An operator in the aisle must reach a stop button or touch panel on each gantry. The control case needs something to sit on, beside the gantry's upright, 1.3 m above the floor. The upright offers only a flat steel side, at right angles to the case's back, and welding to it is allowed.

The larger of the two cases is 140 mm wide. It has a lug above and below on its centre line, 184 mm over both, each 4 mm thick and held by an M6 x 10 screw; the screws are 170 mm apart. Keep the case about 10 mm off the upright. Someone will lean on it: take 300 N at its middle. The back is awkward to reach once the gantry stands. Twelve a year, painted with the upright.

The upright's side and the case's back are at right angles, so a flat plate welded on by one edge is enough. No bend or bracket is needed.

The plate is 160 mm wide: the 140 mm case plus 10 mm on each side. Its height of 200 mm covers the lugs, and the 194 mm between its rounded corners is available for the weld.

At 300 N, 80 mm from the upright, the weld line sees 24 N m. With a 6 mm plate the section modulus is 194 x 6² / 6 = 1,164 mm³, so the stress is 21 MPa.

The same 6 mm serves the screws. An M6 x 10 through a 4 mm lug has 6 mm left, and the two holes are tapped to take it, so nobody has to hold a nut behind. S235 is laser-cut, with 3 mm corners where sleeves may brush past.

CAD program (CadQuery, mm):

```python
"""Button plate."""

import cadquery as cq

BUTTON_PLATE = (160, 200, 6)
JUNCTION_PITCH = 170


def holes(body, d, points):
    """Holes along z, right through."""
    return body.faces(">Z").workplane(origin=(0, 0, 0)).pushPoints(points).hole(d)


def plate(w, h, t, *patterns, radius=0):
    """A plate about its middle, on z = 0, with patterns of (diameter, points)."""
    part = cq.Workplane("XY").box(w, h, t, centered=(True, True, False))
    if radius:
        part = part.edges("|Z").fillet(radius)
    for d, points in patterns:
        part = holes(part, d, points)
    return part


result = plate(*BUTTON_PLATE, (6, [(0, s * JUNCTION_PITCH / 2) for s in (-1, 1)]), radius=3)
```
